A prosthetic thumb swings about an axis that leans 10° back. Design the piece that holds the upper end of this axis and limits the swing.

Take as datum the point on the axis where your underside may begin; a magnet and a bush turn right below, so the underside must stay square to the axis. The palm's flat, upright back plate faces you 10.6 mm behind that point. It offers two M2 screws at 8.3 mm and two 2 mm locating pins at 4.5 mm to each side, all 0.8 mm above the point. Screws and pins come through it from behind, and the pins must sit tight in your piece.

The axis is a journal screw with an M4 thread, put in from above. A 2.5 mm coiled spring pin on the thumb, 6 mm from the axis, stands 2 mm up into your piece. It must be free over 100° and be stopped at both ends; the middle of its arc points to the back plate, 5° toward the little finger. It can strike with 200 N. The finger mounts begin 4.8 mm above the datum. 250 a year.

The bridge is a short bracket, 21.5 mm wide, milled from 7075 aluminium. Its section is the same all along, so one cut round the outside gives the leaning underside, the parallel top at the front and the upright face against the back plate.

At the axis it is 3.5 mm thick, which gives five turns of M4 thread; the screw's own thread fills about three of them. The front reaches 5 mm past the axis, and its highest corner stays 0.5 mm under the finger mounts.

The stop is an arc-shaped slot, 3 mm wide. The coiled pin springs open above its hole, toward its free size of 2.65 to 2.78 mm, and could jam in a slot of 2.7 mm; this one leaves the widest pin 0.11 mm on each side. The slot goes right through, so the cutter leaves no floor for the pin to touch. Its round ends are placed so that even the widest pin has its 100°; one that stayed at 2.5 mm would go 1.5° further at each end. Slot and M4 hole are cut on an angle plate, square to the leaning axis.

The screws sit outside the slot's ends. The pins, 2.8 mm deep, stop short of the slot and carry the blow of the stop sideways.

The part in CadQuery (millimetres):

```python
"""Thumb bridge. The brief's datum lies at (17, -0.1, 98.7); x points away from the little finger, y to the back plate and z up."""

from math import cos, degrees, radians, sin, tan
import cadquery as cq

SIDES = (1, -1)
PITCH = {2: 0.4}
LOCATOR_D = 2
DECK = 48.5
FRAME_Y = 10.5
BRIDGE_X, BRIDGE_SCREWS, BRIDGE_PINS = (6.5, 28), [(8.7, 99.5), (25.3, 99.5)], [(12.5, 99.5), (21.5, 99.5)]
ROTATOR_AT, LEAN, THUMB_SWING = (17, -9, DECK), 10, 100
BRIDGE_Z = (51, 54.5)
STOP_FREE_D = 2.78  # the coiled pin's largest free diameter, to which it can open above its 2.5 mm hole
STOP_R = 6
STOP_ANGLE = 145
STOP_SLOT = 3
ROTATOR = cq.Plane(origin=ROTATOR_AT, xDir=(1, 0, 0), normal=(0, sin(radians(LEAN)), cos(radians(LEAN))))


def polar(r, angle):
    return r * cos(radians(angle)), r * sin(radians(angle))


def arc_slot(plane, r, width, first, last, height):
    """A slot with round ends, about the plane's origin, from one angle up to another."""
    middle, out = (first + last) / 2, width / 2
    tip = {s: tuple(p + q for p, q in zip(polar(r, a), polar(out, a + 90 * s))) for a, s in zip((last, first), SIDES)}
    return (
        plane.moveTo(*polar(r + out, first))
        .threePointArc(polar(r + out, middle), polar(r + out, last))
        .threePointArc(tip[1], polar(r - out, last))
        .threePointArc(polar(r - out, middle), polar(r - out, first))
        .threePointArc(tip[-1], polar(r + out, first))
        .close()
        .extrude(height)
    )


def back_hole(x, z, d, depth, mouth, core_d, drill_depth):
    """A blind hole from the back face, with a chamfered mouth and a drill point."""
    r, core = d / 2, core_d / 2
    section = [(0, 0), (mouth / 2, 0), (r, r - mouth / 2), (r, -depth)]
    if core < r:
        section += [(core, -depth), (core, -drill_depth)]
    section.append((0, -drill_depth - 0.6 * core))
    return cq.Workplane("XY", origin=(x, FRAME_Y, z)).polyline(section).close().revolve(360, (0, 0, 0), (0, 1, 0))


def side(y, z):
    return ROTATOR.toWorldCoords((0, y, z)).toTuple()[1:]


low, top = side(-5, BRIDGE_Z[0]), side(4, BRIDGE_Z[1])
bridge = (
    cq.Workplane("YZ", origin=(BRIDGE_X[0], 0, 0))
    .polyline([
        low,
        (FRAME_Y, low[1] - (FRAME_Y - low[0]) * tan(radians(LEAN))),
        (FRAME_Y, top[1]),
        top,
        side(-5, BRIDGE_Z[1]),
    ])
    .close()
    .extrude(BRIDGE_X[1] - BRIDGE_X[0])
)

short = degrees(((STOP_SLOT - STOP_FREE_D) / 2 - 0.02) / STOP_R)  # the slot's ends stop the thumb frame's pin, and leave the widest one its full swing
bridge = bridge.cut(
    arc_slot(
        cq.Workplane(ROTATOR).workplane(offset=BRIDGE_Z[0]),
        STOP_R, STOP_SLOT, STOP_ANGLE - THUMB_SWING + short, STOP_ANGLE - short, 6,
    )
)

bridge = (
    bridge.copyWorkplane(cq.Workplane(ROTATOR).workplane(offset=BRIDGE_Z[1]))
    .pushPoints([(0, 0)])
    .cskHole(4, 4.3, 90)
)
for x, z in BRIDGE_SCREWS:
    bridge = bridge.cut(back_hole(x, z, 2, 4.2, 2.3, 2 - PITCH[2], 4.2 + 2 * PITCH[2]))
for x, z in BRIDGE_PINS:
    bridge = bridge.cut(back_hole(x, z, LOCATOR_D, 2.8, LOCATOR_D + 0.4, LOCATOR_D, 2.8))

result = bridge
```
